Between a quadcopter's deck and the video transmitter below it, a holder must keep the transmitter from shifting in a crash. Measure from the deck's underside and the transmitter's front face. The transmitter is 37.8 mm wide and 44 long, with 3 mm corner radii, and its top is 3.8 mm down; rails carry it from below. A foam pad of 28 x 36 mm, squeezed to 1 mm, presses on its middle with 30 N. Four M2 screws come down through the deck, 14.7 mm either side of centre, at 1.5 and 47 mm back. Two battery straps, 15 x 1.5 mm, cross under the deck at 13.5 and 35 mm back. Antenna cables rise behind the middle of the transmitter. The deck is 38 mm wide, and another part starts 50.6 mm back. In front, a brace ends 2.4 mm ahead of the transmitter, 5 to 7.5 mm down; a cable tie round it, 2.5 mm wide and 18 mm left of centre, takes 0.8 mm of that gap. We need 400 a year, and can't make rubbery parts.

At 400 a year a mould doesn't pay, so this is printed in PA12. That plastic is stiff, so it can't grip the transmitter by stretching. Cups locate it instead, and the foam takes up the height.

The body is a 3.3 mm plate under the deck. Four cups with 1.5 mm walls reach 3.5 mm below it, the last 3 mm round the transmitter's corners, with 0.3 mm of play. The sides stay open between them, and so does the middle of the rear, where the cables rise. The front wall clears the brace by 0.6 mm, but at full thickness the left cup's rounded corner would overlap the cable tie by 0.1 mm. So its outer face has a relief there, 0.7 mm deep. That clears the tie by 0.5 mm, and starts 1 mm inboard of it, as the tie is set by hand. The relief leaves 0.8 mm of wall, which PA12 still prints. This is the wall's weakest spot, but it lies at the transmitter's rounded corner, so in a frontal crash the flat front face presses on the full wall beside it. A full wall would need the tie 20 mm from centre, but its place is given.

Two grooves across the top, 17 mm wide and 1.8 mm deep, pass the straps. The pad sits in a shallow recess underneath. Where groove and recess overlap, 1 mm of plastic remains; that is the plate's thinnest place, and the pad's force presses it up towards the strap and deck.

The screws need metal threads, so 3 mm holes take heat-set M2 inserts. At the rear, square posts give these holes more depth.

The part in build123d (millimetres):

```python
"""Video cradle. Cups the video unit's four corners, backs the foam pad that presses on it, and leaves two ways for the battery straps.

Drawn in its place on the craft: the deck's underside is at z = 25, and the front face of the video unit (the transmitter) at y = 37. y runs to the rear, x to the left.
"""

import math
from collections import namedtuple
from build123d import *

Lobe = namedtuple("Lobe", "x y r")
SIDES = (-1, 1)
DOWN = (Align.CENTER, Align.CENTER, Align.MAX)
DECK_T = 3
DECK_TOP = 28
ARM_TOP = DECK_TOP - DECK_T
DECK_HALF = 19
CRADLE_SCREWS = [(side * 14.7, y) for side in SIDES for y in (38.5, 84)]
UNIT_W, UNIT_L, UNIT_H, UNIT_R, UNIT_Y, UNIT_Z = 37.8, 44, 14.4, 3, 59, 6.8
UNIT_FRONT, UNIT_BACK, UNIT_TOP = UNIT_Y - UNIT_L / 2, UNIT_Y + UNIT_L / 2, UNIT_Z + UNIT_H
CRADLE_T, CRADLE_BACK, STRAP_WAYS, STRAP_W, STRAP_DEPTH = 3.3, 87.3, (50.5, 72), 17, 1.8  # for battery straps 15 x 1.5
UNIT_PLAY = 0.3
BUSH_D = 3
BUSH_L = 3
CUP_WALL, CUP_DEPTH, CUP_REACH = 1.5, 3.5, (5, 3.5)
TIE_X, TIE_ROOM, TIE_RELIEF = 18, 4.5, 0.7  # the cable tie ahead of the left front cup, and the width and depth of the relief for it
FOAM_W = 28
FOAM_L = 36
FOAM_SQUEEZED = 1


def both_sides(half):
    return half + [Lobe(-p.x, p.y, p.r) if isinstance(p, Lobe) else (-p[0], *p[1:]) for p in reversed(half)]


def outline(points):
    """A sketch through corners (x, y, radius), counter-clockwise. At a Lobe the edge wraps round that circle."""
    wraps = [(Vector(p[:2]), p.r if isinstance(p, Lobe) else 0) for p in points]
    runs = []
    for (a, ra), (b, rb) in zip(wraps, wraps[1:] + wraps[:1]):
        out = (b - a).normalized().rotate(Axis.Z, -math.degrees(math.acos((ra - rb) / (b - a).length)))
        runs.append((a + out * ra, b + out * rb))
    with BuildSketch() as sketch:
        with BuildLine():
            for (start, end), (onward, _) in zip(runs, runs[1:] + runs[:1]):
                Line(start, end)
                if (onward - end).length > 1e-6:
                    TangentArc(end, onward, tangent=end - start)
        make_face()
        for p in points:
            if not isinstance(p, Lobe) and p[2]:
                fillet(sketch.vertices().sort_by_distance((*p[:2], 0))[0], p[2])
    return sketch.sketch


grown = lambda more: RectangleRounded(UNIT_W + 2 * more, UNIT_L + 2 * more, UNIT_R + more)
wall, ceiling, floor = UNIT_PLAY + CUP_WALL, ARM_TOP - CRADLE_T, ARM_TOP - STRAP_DEPTH
front, (front_reach, back_reach), post = UNIT_FRONT - wall, CUP_REACH, 7.6
with BuildPart() as cradle:
    with BuildSketch(Plane.XY.offset(ARM_TOP)):
        add(outline(both_sides([(DECK_HALF, front, UNIT_R + wall), (DECK_HALF, CRADLE_BACK, 2)])))
    extrude(amount=-CRADLE_T)
    with BuildSketch(Plane.XY.offset(floor)):
        with Locations((0, UNIT_Y)):
            grown(wall)
        with Locations((TIE_X, front)):
            Rectangle(TIE_ROOM, 2 * TIE_RELIEF, mode=Mode.SUBTRACT)  # clears the cable tie
        with Locations((0, UNIT_FRONT + front_reach)):
            Rectangle(2 * UNIT_W, UNIT_L - front_reach - back_reach, align=(Align.CENTER, Align.MIN), mode=Mode.SUBTRACT)
        with Locations((0, UNIT_BACK)):
            Rectangle(2 * CRADLE_SCREWS[-1][0] - post, post, mode=Mode.SUBTRACT)  # the way of the antenna cables
        with Locations([(x, CRADLE_BACK - post / 2) for x, y in CRADLE_SCREWS if y > UNIT_Y]):
            RectangleRounded(post, post, 2)
    extrude(amount=ceiling - CUP_DEPTH - floor)
    with BuildSketch(Plane.XY.offset(ceiling)), Locations((0, UNIT_Y)):
        grown(UNIT_PLAY)
    extrude(amount=-CUP_DEPTH, mode=Mode.SUBTRACT)
    with BuildSketch(Plane.XY.offset(ceiling)), Locations((0, UNIT_Y)):
        RectangleRounded(FOAM_W + 2 * UNIT_PLAY, FOAM_L + 2 * UNIT_PLAY, UNIT_R + UNIT_PLAY)  # the pad's recess
    extrude(amount=UNIT_TOP + FOAM_SQUEEZED - ceiling, mode=Mode.SUBTRACT)
    with Locations([(0, y, ARM_TOP) for y in STRAP_WAYS]):
        Box(2 * DECK_HALF, STRAP_W, STRAP_DEPTH, align=DOWN, mode=Mode.SUBTRACT)
    with Locations([(*at, ARM_TOP) for at in CRADLE_SCREWS]):
        Hole(BUSH_D / 2, BUSH_L + 1)

result = cradle.part
```
